- This piece closes the top of a walking robot's body and carries its electronics.
- Datum: body centre, y to the rear, millimetres.
- It lies on six servo cases that point inward from axes at (±50, ±102), set diagonally, and (±80, 0). M2 threads lie 20 and 27 inboard of each axis, 7.5 to either side. Keep 12.5 round each axis free.
- The shell below measures 106 × 208 outside and has M3 threads at (±44, ±65).
- Hexagon standoffs, 5.5 across flats, M3: (±40, −85), (±45, −43). M2.5 standoffs: (47 and −11, 5.5 and 54.5).
- A 25 long hinge, pin at y = 105.75, has M2 holes at (±8, 111.85).
- A battery plug, 15.6 × 8.3, passes at (0, −64) with finger room. Six leads pass at y = −22 and four at y = −8, all within x = ±18.
- One foot puts 2.3 N m on its servo.
- 600 a year, dry rooms.

Everything mates on one plane, so the deck stays flat: 2 mm aluminium, laser-cut and powder-coated, with no bend to spoil the hole positions.

Each middle servo sits under an arm that ends 12.5 mm short of its axis. The arm widens from 22 mm at the tip to 60 mm at the root, which stiffens it against the leg's moment.

The servos offer 24 threads and I use 22. At each front servo one thread lies 2.7 mm from the centre of a standoff, which covers it.

The front window is 38 mm wide and runs from y = −78 to −1. It passes the leads and leaves 11 mm for a finger at each end of the battery plug. A second window lies behind it. At the rear a 28 mm wide tongue reaches y = 117 to carry the hinge leaf. The standoffs screw onto flush clinched studs, so their holes are 3 and 2.5 mm.

The part in OpenSCAD (millimetres):

```openscad
// Deck.

$fn = 96;

THICK = 2;
CORNER = 1.5;  // radius of free corners
M2_CLEAR = 2.4;
M3_CLEAR = 3.4;
CORNER_X = 50;  // swing axes
CORNER_Y = 102;
MIDDLE_X = 80;
STATIONS = [  // x, y, heading
    [CORNER_X, -CORNER_Y, -45],   // front left
    [MIDDLE_X, 0, 0],             // middle left
    [CORNER_X, CORNER_Y, 45],     // rear left
    [-CORNER_X, CORNER_Y, 135],   // rear right
    [-MIDDLE_X, 0, 180],          // middle right
    [-CORNER_X, -CORNER_Y, 225],  // front right
];
CASE_NEAR = 20;
CASE_FAR = 27;
CASE_Y = 7.5;
CASE_HOLES = [for (x = [CASE_FAR, CASE_NEAR], side = [1, -1]) [-x, side * CASE_Y]];
HORN_ROOM = 12.5;  // plates that hold a servo end this far from its axis
ARM_HALF = 11;
BODY_SIDE = 53;
BODY_END = 104;
LIP_SCREWS = [for (x = [44, -44], y = [65, -65]) [x, y]];
DECK_INSET = 1.5;
GUSSET_Y = 30;
WINDOW_HALF = 19;
WINDOW_R = 4;
WINDOWS = [[-78, -1], [12, 47]];
STANDOFF_AF = 5.5;
PILLARS = [for (x = [40, -40]) [x, -85]];  // the two front standoffs
BOARD_SCREWS = [for (x = [45, -45]) [x, -43]];
COMPUTER_X = 18;
COMPUTER_Y = 30;
COMPUTER_HOLES = [for (x = [29, -29], y = [24.5, -24.5]) [x, y]];
BUTT_HINGE_K = 3.5;  // knuckle diameter
BUTT_HINGE_HX = [6.1, 6.1];  // each hole of a leaf: from the pin's axis
BUTT_HINGE_HY = [-8, 8];  // each hole of a leaf: along the pin, from the middle
HINGE_HOLE_AT = BUTT_HINGE_HX[0];
HINGE_HOLE_X = BUTT_HINGE_HY;
HINGE_Y = BODY_END + BUTT_HINGE_K / 2;
TONGUE_HALF = 14;
TONGUE_Y = 117;

EPS = 0.01;

// A point of a station's frame, as seen from above.
function spot(station, p) = [
    station[0] + p[0] * cos(station[2]) - p[1] * sin(station[2]),
    station[1] + p[0] * sin(station[2]) + p[1] * cos(station[2])
];

function clears_pillars(p) = min([for (q = PILLARS) norm(p - q)]) > STANDOFF_AF;

// The case holes that the deck uses: a pillar stands over one hole of each front servo.
function deck_holes(station) =
    [for (h = CASE_HOLES) let (p = spot(station, h)) if (clears_pillars(p)) p];

module holes(points, d) {
    for (p = points)
        translate([p[0], p[1], -EPS])
            cylinder(d = d, h = THICK + 2 * EPS);
}

// A rounded rectangle about the y axis, from start to stop.
module rounded_rectangle(half_x, start, stop, r) {
    translate([-half_x + r, start + r])
        offset(r = r)
            square([2 * (half_x - r), stop - start - 2 * r]);
}

// The deck's outline: an arm for each middle servo, and corners that clear the other four horns.
module plate_outline(half_x, half_y, arm_root) {
    tip = MIDDLE_X - HORN_ROOM;
    difference() {
        offset(r = CORNER) offset(delta = -CORNER)
            polygon([
                [half_x, half_y], [half_x, arm_root], [tip, ARM_HALF],
                [tip, -ARM_HALF], [half_x, -arm_root], [half_x, -half_y],
                [-half_x, -half_y], [-half_x, -arm_root], [-tip, -ARM_HALF],
                [-tip, ARM_HALF], [-half_x, arm_root], [-half_x, half_y]
            ]);
        for (x = [-CORNER_X, CORNER_X], y = [-CORNER_Y, CORNER_Y])
            translate([x, y])
                circle(r = HORN_ROOM);
    }
}

module deck() {
    difference() {
        linear_extrude(THICK) {
            plate_outline(BODY_SIDE - DECK_INSET, BODY_END - DECK_INSET, GUSSET_Y);
            // the hinge's tongue
            rounded_rectangle(TONGUE_HALF, 2 * BODY_END - TONGUE_Y, TONGUE_Y, CORNER);
        }
        holes([for (x = HINGE_HOLE_X) [x, HINGE_Y + HINGE_HOLE_AT]], M2_CLEAR);
        for (w = WINDOWS)
            translate([0, 0, -EPS])
                linear_extrude(THICK + 2 * EPS)
                    rounded_rectangle(WINDOW_HALF, w[0], w[1], WINDOW_R);
        for (station = STATIONS)
            holes(deck_holes(station), M2_CLEAR);
        holes(LIP_SCREWS, M3_CLEAR);
        holes(concat(PILLARS, BOARD_SCREWS), 3);  // flush clinch studs M3
        translate([COMPUTER_X, COMPUTER_Y, 0])
            holes(COMPUTER_HOLES, 2.5);  // flush clinch studs M2.5
    }
}

deck();
```
